- Purpose: keeps dust and dripping water (IP52) out of a robot's electronics bay, where the deck crosses the bay's front and rear walls.
- Datum: the wall's inner face and its top edge. The rear wall's edge is square; the front wall's is bent over, with an outer radius of 6.2 mm. Below that, both walls are flat and clear to at least 25 mm under the edge.
- The deck's cross beam lands on the top edge, steel on steel, and must go on doing so. It reaches 12.5 mm inwards over the bay and is 304 mm long. Beyond its ends the deck's lengthwise beams, level with it, land on the same edge.
- The bay is 434 mm wide. Along each side wall runs a foam strip 12 mm wide, pressed by the same deck.
- The deck is bolted down once the bay is complete, and comes off only for major repairs.
- 1,200 a year.

Foam on top of the wall would hold the deck off its steel seat. So the strip is stuck to the wall's inner face and stands 2.5 mm above the edge. The beam presses it flush as it lands.

It is 16 mm high. The lower 13.5 mm lie against the wall, and the glue there keeps it from being pushed down. The front wall sets this height. A strip 10 mm high would have 7.5 mm to glue on the rear wall, but on the front wall the bend would leave it only 1.3 mm of flat. That is a sixth of what the rear wall gives, and too little to hold the strip against the beam's push: it could peel off and leave the front open. At 16 mm it has 7.3 mm of flat on the front wall, and the same strip serves both. The 2.5 mm are only about a sixth of its height, but the glue begins no lower than on a 10 mm strip, so the foam above it is squeezed as much. At 12 mm wide it lies wholly under the beams, with 0.5 mm to spare.

Between the two side strips, which it meets with square ends, the bay leaves 410 mm. The deck doesn't press these joints shut, and at that length a bar cut 1 mm short would leave a gap. So it is 414 mm long, and goes in squeezed by 2 mm at each end. It is stuck on from the middle outwards, with the ends pressed in last, so that the squeeze stays at the joints.

EPDM foam with adhesive on one face suits a joint that is seldom opened. A plain bar is die cut from sheet 12 mm thick.

The model, in build123d:

```python
"""Cross seal. x runs along the wall, y up from its top edge, and z inwards from its inner face."""

from build123d import *

SHEET = 3.04
END_RIM = 601
WEB_X = 217
REAR_FRAME_Y = 560
SEAL_GAP = 3
JAMB_Y = END_RIM - SEAL_GAP
BAY_YS = (SHEET - JAMB_Y, REAR_FRAME_Y)
DECK_SEAL_T, DECK_SEAL_H, DECK_SEAL_SQUEEZE = 12, 10, 2.5  # foam, stuck inside the bay's upper edge all round; the deck's bearers press it down
CROSS_SEAL_H, CROSS_SEAL_PRESS = 16, 2  # reaches well below the front wall's bend, and is squeezed so far against each side strip
Z = Vector(0, 0, 1)
CUT = Mode.SUBTRACT


def at(point, way=Z, across=None):
    """A place whose z axis points along way."""
    return Location(Plane(origin=point, x_dir=across, z_dir=way))


def holes(d, points, way=Z, depth=30):
    """Holes that begin at the points and run along way."""
    with Locations(*(at(p, way) for p in points)):
        Cylinder(d / 2, depth, align=(Align.CENTER, Align.CENTER, Align.MIN), mode=CUT)


def outline(points, plane=Plane.XY, inset=0):
    """A polygon; a third number rounds that corner."""
    with BuildSketch() as sketch:
        with BuildLine():
            Polyline(*(p[:2] for p in points), close=True)
        make_face()
        for p in points:
            if len(p) > 2:
                fillet(sketch.vertices().sort_by_distance((*p[:2], 0))[0], p[2])
        if inset:
            offset(amount=-inset, kind=Kind.INTERSECTION)
    face = sketch.face()
    return plane * (face if face.normal_at().Z > 0 else -face)


def oblong(xs, ys, r=0):
    return [(x, y, r) if r else (x, y) for x, y in ((xs[0], ys[0]), (xs[1], ys[0]), (xs[1], ys[1]), (xs[0], ys[1]))]


def span(half, middle=0):
    return middle - half, middle + half


def prism(points, length, plane=Plane.XY, mode=Mode.ADD):
    extrude(outline(points, plane), length, dir=plane.z_dir, mode=mode)


DECK_SEAL_EDGE = oblong(BAY_YS, (DECK_SEAL_SQUEEZE - DECK_SEAL_H, DECK_SEAL_SQUEEZE))
CROSS_SEAL_EDGE = oblong(span(WEB_X - DECK_SEAL_T + CROSS_SEAL_PRESS), (DECK_SEAL_SQUEEZE - CROSS_SEAL_H, DECK_SEAL_SQUEEZE))
points = CROSS_SEAL_EDGE
t = DECK_SEAL_T
drilled = None

with BuildPart() as part:
    prism(points, t)
    for d, centres in (drilled or {}).items():
        holes(d, centres)

result = part.part
```
